Liquid nitrogen is poured into a cold trap through a thin tube, and boil-off gas rises round that tube. This part holds the pour tube in the middle of the filler's mouth.

- Pour tube: stainless, 20 mm outside, 19 mm bore, ending flush with the mouth.
- Mouth: a recess 38.5 mm across and 1.5 mm deep in a stainless flange. Nothing may stand above it.
- Below the recess the gas comes up a tube of 30.8 mm bore. Keep as much as possible of the space round the pour tube open.
- A loose plug with a foot 23 mm across rests on the pour tube. It must not cover the gas path.
- It carries the weight of pour tube and plug, and the push of a funnel.
- The filler leans 27° from upright.
- Splashed with liquid at -196 °C, then back to room temperature at each fill.
- 60 a year.

The part has to centre a tube and block almost nothing, so it is a narrow ring on three legs. Three are enough to hold the tube central in every direction.

The ring is 23.5 mm across, just wider than the plug's 23 mm foot, so the plug does not cover the gas path. Between ring and gas tube lie π/4 × (30.8² − 23.5²) = 311 mm². The legs are 3 mm wide and cover 3 × 3 × 3.65 = 33 mm² of it, which leaves about 280 mm² open.

The legs reach 19 mm from the centre and rest on the recess floor with about 0.2 mm of play at their ends. The sheet is 1.5 mm thick, as deep as the recess, so the top is flush with the mouth. The hole is 20.25 mm and slips over the 20 mm tube.

It is laser-cut from 304L, which stays tough at -196 °C and can be tacked to the stainless tube and flange. The flat outline needs no tool, which suits 60 a year.

The model, in CadQuery:

```python
"""Spider. Centres the pour tube in the mouth. Neither plug nor funnel covers the vents between its legs."""

import cadquery as cq

PORT_PLAY = 0.25  # on the diameter, over the pour tube
POUR_D = 20
SPIDER_D, SPIDER_RING_D, SPIDER_T, SPIDER_LEGS, SPIDER_LEG_W = 38, 23.5, 1.5, 3, 3

spider = cq.Workplane("XY").circle(SPIDER_RING_D / 2).extrude(SPIDER_T)

leg = cq.Workplane("XY").box(
    SPIDER_D / 2, SPIDER_LEG_W, SPIDER_T, centered=(False, True, False)
)
for i in range(SPIDER_LEGS):
    spider = spider.union(leg.rotate((0, 0, 0), (0, 0, 1), i * 360 / SPIDER_LEGS))

bore = cq.Workplane("XY").circle((POUR_D + PORT_PLAY) / 2).extrude(SPIDER_T)
spider = spider.cut(bore)

result = spider
```
